This part joins the front and rear covers of a busway shell along one side. From the section's axis and mid-length, the covers' inner faces are 75.5 mm front and rear; they are 400 mm long, with 7 mm holes 82.5 mm off the axis at 0, ±123 and ±178 mm, and lips 108 mm out. Up to 193 mm from mid-length, a fire lining fills everything within 65.5 mm of the axis, and nothing may pierce it; beyond it, sealant is filled in up to 204 mm. At each end a bracket 96 mm wide needs a flat seat at 204 mm, at least 15 mm deep and lying inwards of the side wall; lifting puts 4.8 N·m of bending into that seat. A person's weight puts 450 N through each side, front to rear. Earth faults send 6 kA through it for one second, at up to 52 A/mm². Make 3,000 a year.

I make it a channel in 2 mm galvanised sheet with its flanges turned outwards. Turned inwards, they would put the bolts and nuts into the fire lining. This way the web stands flat against the lining at 65.5 mm, and a spanner reaches the nuts from the open side. The flanges run out to 95 mm, 13 mm short of the covers' lips, and carry five 7 mm holes each to match the covers.

Each end of the web is turned inwards as a ledge, 96 mm wide, so the bracket's seat needs no extra part. The ledge reaches 21 mm from the web's outer face, and 17 mm of that is flat. Its section modulus is 96 x 2² / 6 = 64 mm³, so 4.8 N·m gives 75 MPa. Its 192 mm² also carries the earth current, which needs 115.

The 450 N is trivial for a 400 mm web. Laser and brake make the whole part without special dies.

CAD program (OpenSCAD, mm):

```openscad
// Side channel.

$fn = 96;

SHEET = 2;  // sheet thickness
BEND_R = 2;  // inside
SHELL_L = 400;
SHELL_D = 155;
WEB_X = 67.5;  // outside of a side channel's web
FLANGE_X = 95;  // edge of its flanges
BOLT_X = 82.5;
BOLT_ROWS = [-178, -123, 0, 123, 178];
BOLT_HOLE = 7;  // M6, with room for the coat
ROOM_X = WEB_X - SHEET;  // inside the shell
ROOM_Y = SHELL_D / 2 - SHEET;
LEDGE = 21;  // each end of the web is turned in to carry a bracket
SHELF_Z = SHELL_L / 2 + BEND_R + SHEET;  // top of the ledges, the bracket's seat
SHELF_W = 96;
eps = 0.01;

// A U with its back on the y axis, open towards +x; width and depth are outside sizes.
module bent_section(width, depth) {
    bend = BEND_R + SHEET;
    straight = width - 2 * bend;

    module outline(r, end) {
        hull() {
            for (side = [-1, 1])
                translate([bend, side * straight / 2])
                    circle(r);
            translate([bend, -straight / 2 - r])
                square([end - bend, straight + 2 * r]);
        }
    }

    difference() {
        outline(bend, depth);
        outline(BEND_R, depth + eps);
    }
}

module channel() {
    difference() {
        union() {
            // web and flanges
            linear_extrude(height = SHELL_L, center = true)
                translate([ROOM_X, 0])
                    bent_section(2 * ROOM_Y, FLANGE_X - ROOM_X);

            // ledges
            rotate([90, 0, 0])
                linear_extrude(height = SHELF_W, center = true)
                    translate([WEB_X, 0])
                        mirror([1, 0])
                            bent_section(2 * SHELF_Z, LEDGE);
        }

        // bolt holes through both flanges
        for (z = BOLT_ROWS)
            translate([BOLT_X, 0, z])
                rotate([90, 0, 0])
                    cylinder(h = SHELL_D, d = BOLT_HOLE, center = true);
    }
}

channel();
```
